A table's tilt axis is clamped by an air brake with two turning discs; we need 600 discs a year.

Each disc is clamped on the end of a worm wheel's hub, 82 mm across, by ten M5 screws on a 70 mm circle. The 59.96 mm spindle passes through the middle. Each disc runs in a 0.8 mm space between fixed faces and needs 0.15 mm of air on both sides.

When air comes on, a ring piston presses everything together between 130 and 138 mm diameter, with 13 to 17 kN. The disc further from the casting must then give 0.45 mm along the axis, and spring back afterwards. Spacers of the fixed plates reach in to 140.5 mm diameter.

The two discs share 300 N m, without play in the direction of turning. The brake works in oil; the axis turns at up to 30 rpm when free.

The disc must be stiff in turning and soft along the axis. A thin flat ring, laser cut from spring steel, is both and needs no spline that would bring play.

The thickness is 0.5 mm, which leaves the 0.15 mm gaps in the 0.8 mm space. Between the hub's edge and the pressed track, 24 mm is free to bend. Taken as a strip held at both ends, 0.45 mm of travel gives 3 x 210,000 x 0.5 x 0.45 / 24² = about 250 MPa, which spring steel takes.

Half the torque, 150 N m, shears the disc most at the hub's edge: 150,000 / (2 x 3.14 x 41² x 0.5) = 28 MPa.

The outside diameter is 139 mm. It covers the whole pressed track and stays 0.75 mm clear of the spacers. The 60.4 mm bore passes the spindle freely. Ten 5.5 mm holes take the screws, whose grip carries the torque.

The part in FreeCAD (millimetres):

```python
"""Tilt brake disc."""

import FreeCAD as App
import Part
from FreeCAD import Vector
import math

CLEAR = {3: 3.4, 4: 4.5, 5: 5.5, 6: 6.6, 8: 9, 10: 11, 12: 13.5}
DISC_T = 0.5
TILT = dict(bolts=10, tail=60, wheel_pcd=70, barrel=162)


def ring(circle, count, start=0):
    angles = [math.radians(start + 360 * k / count) for k in range(count)]
    return [Vector(circle / 2 * math.cos(t), circle / 2 * math.sin(t), 0) for t in angles]


a = TILT
bore = a["tail"] + 0.4
rim = a["barrel"] - 23
thick = DISC_T
wheel_screws = ring(a["wheel_pcd"], a["bolts"])

flat = Part.makeCylinder(rim / 2, thick)
holes = [Part.makeCylinder(bore / 2, thick)]
holes += [Part.makeCylinder(CLEAR[5] / 2, thick, p) for p in wheel_screws]
flat = flat.cut(holes)

result = flat
Part.show(result)
```
